This piece is one side wall of a walking toy's gear case, and must also tie it to the opposite wall, a flat cover 24.2 mm away inside. Datum: hip pin; (y back, z up), in mm.

- Cross pins: 5 at (0, 0), 3.5 at (-18, 0), 5 at (0, 72.5); each has shoulders 24.2 apart between the walls.
- Shaft bushes: 4.0 at (0, 28), 2.2 at (-13, 35.5) and (-16.7, 49.5).
- Motor outside at (-13, 63.5): 6.1 boss, 6.0 pinion already fitted, 0.6 beyond the boss; its strap has two tabs, 4 × 0.5, 15.7 apart.
- Chest shell in front, 0.3 thick: inner face at y -36.9, slots at z -4.5 and 19.5.
- On the rear, at y 26.4: a switch with four tabs, 2.5 × 0.4, 15 × 7.1 apart, and two solder lugs between them, at z 0, and a screw plate with two 2.5 rivets, 14 apart, at z 33.
- Snap-in socket, 7.4 × 5.8, at (17, 13).
- Two motor leads, 1.6 thick, need holding.

The crank stalls at 0.12 N·m. Greased gears, indoor use; 50,000 a year.

Wall and ties can be one blank, which saves separate spacers and their joints. I stamp it from 0.6 mm DC01, fold it and zinc it.

Three flanges turn 90° from the wall: the full rear, from z -6.75 to 45, and two in front, at z 1.5 to 13.5 and 36 to 72. Their length and the cross pins' shoulders set the 24.2 mm between the walls. Four tabs on them pass through the cover and are folded over. Two more on the front edge go through the chest shell.

All pin and bush holes are pierced in the flat wall, so their spacing comes from the tool, not from a bend. The motor's 6.2 mm hole takes the 6.1 mm boss, and so lets the 6.0 mm pinion straight through. A keyhole higher up, with a slot down to this hole, would be no use: the 0.6 mm wall would have no play in the 0.6 mm between boss and pinion. So the one round hole does for both.

The rear flange has the slots and holes for the switch and the screw plate. Two windows, 14 mm wide, give access for grease. A lanced tongue folds over the two leads with a 1.5 mm gap, and so grips them.

The model, in FreeCAD:

```python
"""Gear frame, with its tabs folded as after assembly.

Origin on the hip pin's axis, at the wall's outer face; x runs back, y up, z toward the cover.
"""

import math
import FreeCAD as App
import Part
from FreeCAD import Vector

TIN = 0.3
END_PLAY = 0.1
TAB_W, TAB_L, SLOT_PLAY = 4, 2.5, 0.4  # tabs that are folded over in assembly
SHOULDER_Z = 72.5
CRANK_Z = 28
BAR_Y = -18
BELLY_TAB_Z, BELLY_TAB_W, BELLY_TAB_L, BELLY_SEAT_Y = (-4.5, 19.5), 4.5, 3.5, -37.2
SCREW_Z = 33
SCREW_SEAT_Y = 28.2
CASE_X, CASE_T = 12.1, 0.6  # inside of each wall
CASE_FLOOR, CASE_TOP, CASE_BACK_TOP = BELLY_TAB_Z[0] - BELLY_TAB_W / 2, 78, 45
BRACKET_T = 1.5
BRACKET_RIVET_X = 7
CASE_FRONT, CASE_BACK = BELLY_SEAT_Y + TIN, SCREW_SEAT_Y - TIN - BRACKET_T
FLANGES = [(CASE_BACK, CASE_FLOOR, CASE_BACK_TOP, (4, 41)), (-34, 1.5, 13.5, (7.5,)), (-31, 36, 72, (54,))]  # outer face y, from, to, tabs
WINDOWS = [((-13, 16), 14, 14), ((1.5, 48), 14, 16)]  # in both walls, to grease the train: middle, width, height
MODULE, PINION_TEETH, WHEEL_TEETH, CRANK_TEETH = 0.5, 10, 48, 50  # 115 to 1
TRAIN_ANGLES = (150, 105, 75)  # from the crank to the second shaft, on to the first, on to the motor
JOURNAL = 1.2
CRANK_SHAFT = 3
CROSS_PINS = {"hip": (6, 5), "bar": (4.5, 3.5), "shoulder": (6, 5)}  # diameters between the walls, which they space, and from there to the levers
BUSH_PLAY = 0.1
BUSH_WALL = 0.45
MOTOR_FLATS = 15.1
MOTOR_BOSS = 6.1
STRAP_T = 0.5
CLIP_W, CLIP_L, CLIP_GAP, CLIP_AT = 3, 3.4, 1.5, (18.5, 41)  # tongues that are folded over two sleeved leads, and grip them
SOCKET_AT = (17, 13)
SOCKET_W = 7.4
SOCKET_H = 5.8
SWITCH_H = 7.5
SWITCH_T = 0.4
SWITCH_TAB_X = 7.5
SWITCH_TAB_W = 2.5
LUG_X = 2.35
LUG_W = 2
BRACKET_RIVET_D = 2.5
RIVET_PLAY = 0.1


def polar(length, angle, start=(0, 0)):
    return start[0] + length * math.cos(math.radians(angle)), start[1] + length * math.sin(math.radians(angle))


CRANK_AT = (0, CRANK_Z)
SECOND_AT = polar(MODULE * (PINION_TEETH + CRANK_TEETH) / 2, TRAIN_ANGLES[0], CRANK_AT)
FIRST_AT = polar(MODULE * (PINION_TEETH + WHEEL_TEETH) / 2, TRAIN_ANGLES[1], SECOND_AT)
MOTOR_AT = polar(MODULE * (PINION_TEETH + WHEEL_TEETH) / 2, TRAIN_ANGLES[2], FIRST_AT)


def upright(shape):
    """The edges that run through the sheet."""
    return [e for e in shape.Edges if e.BoundBox.ZLength > CASE_T / 2]


def round_hole(diameter, at):
    return Part.makeCylinder(diameter / 2, CASE_T, Vector(*at, 0))


def square_hole(length, wide, at, corner=0):
    hole = Part.makeBox(length, wide, CASE_T, Vector(at[0] - length / 2, at[1] - wide / 2, 0))
    return hole.makeFillet(corner, upright(hole)) if corner else hole


def placed(shape, at, way):
    return shape.rotated(Vector(0, 0, 0), Vector(0, 0, 1), way).translated(Vector(*at, 0))


def folded(rest, wide, angle, radius):
    """A bend that rises from the origin, and the rest of the sheet beyond it."""
    centre, axis = Vector(0, 0, CASE_T + radius), Vector(0, -1, 0)
    section = Part.Face(Part.makePolygon([
        Vector(0, -wide / 2, 0),
        Vector(0, wide / 2, 0),
        Vector(0, wide / 2, CASE_T),
        Vector(0, -wide / 2, CASE_T),
        Vector(0, -wide / 2, 0),
    ]))
    return section.revolve(centre, axis, angle).fuse(rest.rotated(centre, axis, angle))


def tongue(wide, length, corner=None):
    """A tab or flange with rounded corners that stands out of an edge."""
    shape = Part.makeBox(length, wide, CASE_T, Vector(0, -wide / 2, 0))
    return shape.makeFillet(corner or 0.4 * wide, [e for e in upright(shape) if e.CenterOfMass.x > length / 2])


def tab(wide, through, lying=TAB_L, corner=None):
    """A tab that passes through a sheet and is folded flat on it."""
    radius = min(CASE_T / 2, through)
    root = Part.makeBox(through - radius + 0.5, wide, CASE_T, Vector(-0.5, -wide / 2, 0))
    tip = folded(tongue(wide, lying, corner), wide, 90, radius)
    return root.fuse(tip.translated(Vector(through - radius, 0, 0)))


def wall_holes():
    holes = []
    for name, at in (("hip", (0, 0)), ("bar", (BAR_Y, 0)), ("shoulder", (0, SHOULDER_Z))):
        holes.append(round_hole(CROSS_PINS[name][1] + RIVET_PLAY, at))
    holes.append(square_hole(SOCKET_W + END_PLAY, SOCKET_H + END_PLAY, SOCKET_AT))
    for at, wide, high in WINDOWS:
        holes.append(square_hole(wide, high, at, 4))
    for at, shaft in ((CRANK_AT, CRANK_SHAFT), (SECOND_AT, JOURNAL), (FIRST_AT, JOURNAL)):
        holes.append(round_hole(shaft + BUSH_PLAY + RIVET_PLAY / 2 + 2 * BUSH_WALL, at))
    return holes


def wall_outline(back, notch=()):
    """The outline that frame and cover share; the frame's flanges begin a bend inside the cover's edges."""
    upper = FLANGES[2][0] + CASE_BACK - back
    points = [(CASE_FRONT, CASE_FLOOR), (back, CASE_FLOOR), (back, CASE_BACK_TOP), (6, CASE_TOP), (upper, CASE_TOP), (upper, 29), (CASE_FRONT, 24), *notch]
    outline = Part.makePolygon([Vector(x, y, 0) for x, y in points + points[:1]])
    wall = Part.Face(outline).extrude(Vector(0, 0, CASE_T))
    return wall.makeFillet(3, [e for e in upright(wall) if e.CenterOfMass.y > CASE_TOP - 0.01])


def belly_tabs():
    return [placed(tab(BELLY_TAB_W, TIN, BELLY_TAB_L, BELLY_TAB_W / 2 - 0.05), (CASE_FRONT, z), 180) for z in BELLY_TAB_Z]


def lead_clip(at, way):
    """A tongue that is lanced from a wall and folded back over two leads: the cut round it, and the tongue."""
    radius = CLIP_GAP / 2
    length = math.pi * (radius + CASE_T / 2) + CLIP_L
    cut = square_hole(length + 1, CLIP_W + 2, ((length + 1) / 2, 0))
    clip = folded(tongue(CLIP_W, CLIP_L), CLIP_W, 180, radius)
    return placed(cut, at, way), placed(clip, at, way)


def back_holes():
    """The holes in the back flange, with x from the end of its bend."""
    middle = CASE_X - CASE_T
    holes = [round_hole(BRACKET_RIVET_D + RIVET_PLAY, (middle + side * BRACKET_RIVET_X, SCREW_Z)) for side in (1, -1)]
    # for the switch's lugs and tabs
    holes.append(square_hole(2 * LUG_X + 4, LUG_W + 3, (middle, 0), 1))
    for x in (-SWITCH_TAB_X, SWITCH_TAB_X):
        for y in (-(SWITCH_H - SWITCH_T) / 2, (SWITCH_H - SWITCH_T) / 2):
            holes.append(square_hole(SWITCH_TAB_W + SLOT_PLAY, SWITCH_T + SLOT_PLAY, (middle + x, y)))
    return holes


def frame():
    """The right wall, with three flanges that reach across to the cover."""
    t, (y_low, z0, z1, _) = CASE_T, FLANGES[1]
    notch = [(CASE_FRONT, z1 + 2), (y_low + 2 * t, z1 + 2), (y_low + 2 * t, z0 - 2), (CASE_FRONT, z0 - 2)]
    cut, clip = lead_clip(CLIP_AT, 180)
    holes = [*wall_holes(), cut]
    holes.append(round_hole(MOTOR_BOSS + 0.1, MOTOR_AT))  # the pinion passes it too
    for side in (1, -1):
        at = (MOTOR_AT[0] + side * (MOTOR_FLATS + END_PLAY + STRAP_T) / 2, MOTOR_AT[1])
        holes.append(square_hole(STRAP_T + SLOT_PLAY, TAB_W + SLOT_PLAY, at))
    wall = wall_outline(CASE_BACK - 2 * t, notch).cut(holes)

    parts = [clip, *belly_tabs()]
    reach = 2 * CASE_X - t  # from the end of a flange's bend to the cover
    for y, low, high, tab_zs in FLANGES:
        side, way = (1, 0) if y > 0 else (-1, 180)
        middle = (low + high) / 2
        flange = tongue(high - low, reach, 0.5)
        for z in tab_zs:
            flange = flange.fuse(tab(TAB_W, t).translated(Vector(reach, side * (z - middle), 0)))
        if y == CASE_BACK:
            flange = flange.cut([hole.translated(Vector(0, -middle, 0)) for hole in back_holes()])
        parts.append(placed(folded(flange, high - low, 90, t), (y - side * 2 * t, middle), way))
    return wall.multiFuse(parts).removeSplitter()


result = frame()
Part.show(result)
```
